This compound gear is the second step of a toy's three-stage gearbox, at 100,000 a year. It turns freely on a fixed 1.5 mm steel pin between thrust faces at z -3.1 and 4.7 mm, at up to 1,150 rpm and greased. At 9.5 mm from its axis an 8-tooth pinion (module 0.5, shift +0.4, z -2.4 to 3.05) drives it at 3.75 to 1; at 10 mm it drives a 32-tooth wheel (shift -0.4, z 1.2 to 4) at 4 to 1 with up to 4.6 N at the teeth. That wheel's 3.9 mm sleeve runs past below z 1.2.

The ratios and centres call for a 30-tooth wheel and an 8-tooth pinion of module 0.5. Injection-moulded acetal runs well on a steel pin and makes both in one piece.

The wheel lies at z -1.9 to 0.6, which leaves 0.6 mm to the next wheel. Its tip radius of 7.8 mm passes the neighbour's sleeve with 0.25 mm to spare. The pinion fills the rest, up to z 4.6. Its profile is shifted by +0.4 against undercut, and its tips are kept short to leave a land. At 4.6 N its teeth see about 4.6/(2.8 × 0.5 × 0.25) = 13 MPa.

The wheel is cored to a 1.2 mm web. The bore is 1.56 mm, and the gear is 7.6 mm long for 0.1 mm of float at each end. A pad beside the hub takes the gate 0.6 mm below the thrust face, so its stub can't rub.

The model, in FreeCAD:

```python
"""Middle gear."""

import math
import FreeCAD as App
import Part
from FreeCAD import Vector

BOSS_DRAFT = 1
BOX_MODULE = 0.5
BOX_BACKLASH = 0.1
BOX_PINION_TEETH = 8
MIDDLE_TEETH = 30
BOX_SHIFT = 0.4  # profile shift: plus on the pinions, minus on the wheels
PINION_ADDENDUM = 0.65  # a little short, to leave a land on the tips
BOX_WHEEL_RIM = 11.2  # inside diameter
BOX_WHEEL_WEB = 1.2
MIDDLE_WHEEL_X = (-1.9, 0.6)
GEAR_HUB_X = (-3, 4.6)  # the gear's ends, each 0.1 short of the case's thrust face
GEAR_HUB_D = 3.6
GATE_PAD = (2, 0.6)  # beside a hub: diameter, and room for the gate's stub under the thrust face
GEAR_PIN_D = 1.5
GEAR_BORE = GEAR_PIN_D + 0.06


def pin(d, z0, z1):
    """A straight pin or hole from z0 to z1."""
    return Part.makeCylinder(d / 2, abs(z1 - z0), Vector(0, 0, min(z0, z1)))


def boss(d, z0, z1, draft=BOSS_DRAFT):
    """A boss of diameter d at z0 that narrows toward z1 by the draft."""
    height = abs(z1 - z0)
    return Part.makeCone(d / 2, d / 2 - height * math.tan(math.radians(draft)), height, Vector(0, 0, z0), Vector(0, 0, z1 - z0))


def involute(angle):
    return math.tan(angle) - angle


def half_tooth(module, teeth, shift, thinning, r):
    """Half the angle that a 20 degree involute tooth takes up at radius r."""
    pressure = math.radians(20)
    base = module * teeth / 2 * math.cos(pressure)
    thickness = module * (math.pi / 2 + 2 * shift * math.tan(pressure)) - thinning
    return thickness / (module * teeth) + involute(pressure) - involute(math.acos(min(base / r, 1)))


def spur(module, teeth, backlash, shift, tip):
    """The outline of a spur gear with a tooth on +x."""
    pitch = module * teeth / 2
    root = pitch + module * (shift - 1.25)
    start = max(root, pitch * math.cos(math.radians(20)))
    flank = [(r, half_tooth(module, teeth, shift, backlash / 2, r)) for r in (start, 0.6 * start + 0.4 * tip, tip)]
    foot = flank[0][1]
    edges = []
    for k in range(teeth):
        def at(r, angle):
            turn = angle + k * math.tau / teeth
            return Vector(r * math.cos(turn), r * math.sin(turn), 0)

        if start > root:
            edges.append(Part.LineSegment(at(root, -foot), at(start, -foot)).toShape())
        edges.append(Part.Arc(*[at(r, -angle) for r, angle in flank]).toShape())
        edges.append(Part.LineSegment(at(tip, -flank[2][1]), at(tip, flank[2][1])).toShape())
        edges.append(Part.Arc(*[at(r, angle) for r, angle in reversed(flank)]).toShape())
        if start > root:
            edges.append(Part.LineSegment(at(start, foot), at(root, foot)).toShape())
        edges.append(Part.LineSegment(at(root, foot), at(root, math.tau / teeth - foot)).toShape())
    return Part.Face(Part.Wire(edges))


def box_pinion(teeth=BOX_PINION_TEETH):
    return spur(BOX_MODULE, teeth, BOX_BACKLASH, BOX_SHIFT, BOX_MODULE * teeth / 2 + PINION_ADDENDUM)


def box_wheel(teeth):
    return spur(BOX_MODULE, teeth, BOX_BACKLASH, -BOX_SHIFT, BOX_MODULE * (teeth / 2 + 1 - BOX_SHIFT))


def slab(face, z0, z1):
    return face.translated(Vector(0, 0, z0)).extrude(Vector(0, 0, z1 - z0))


def gate_radius(hub_d):
    """Where the gate's pad stands: against the hub, and outside the face that the hub runs on."""
    return hub_d / 2 + 0.35 * GATE_PAD[0]


gear = slab(box_wheel(MIDDLE_TEETH), *MIDDLE_WHEEL_X)
gear = gear.fuse(slab(box_pinion(), MIDDLE_WHEEL_X[1], GEAR_HUB_X[1]))
gear = gear.cut(boss(BOX_WHEEL_RIM, MIDDLE_WHEEL_X[0], MIDDLE_WHEEL_X[1] - BOX_WHEEL_WEB))
hub = pin(GEAR_HUB_D, GEAR_HUB_X[0], MIDDLE_WHEEL_X[1])
pad = pin(GATE_PAD[0], MIDDLE_WHEEL_X[1], GEAR_HUB_X[0] + GATE_PAD[1])
pad.translate(Vector(gate_radius(GEAR_HUB_D), 0, 0))
gear = gear.fuse(hub).fuse(pad).removeSplitter()
gear = gear.cut(pin(GEAR_BORE, GEAR_HUB_X[0] - 1, GEAR_HUB_X[1] + 1))

result = gear
Part.show(result)
```
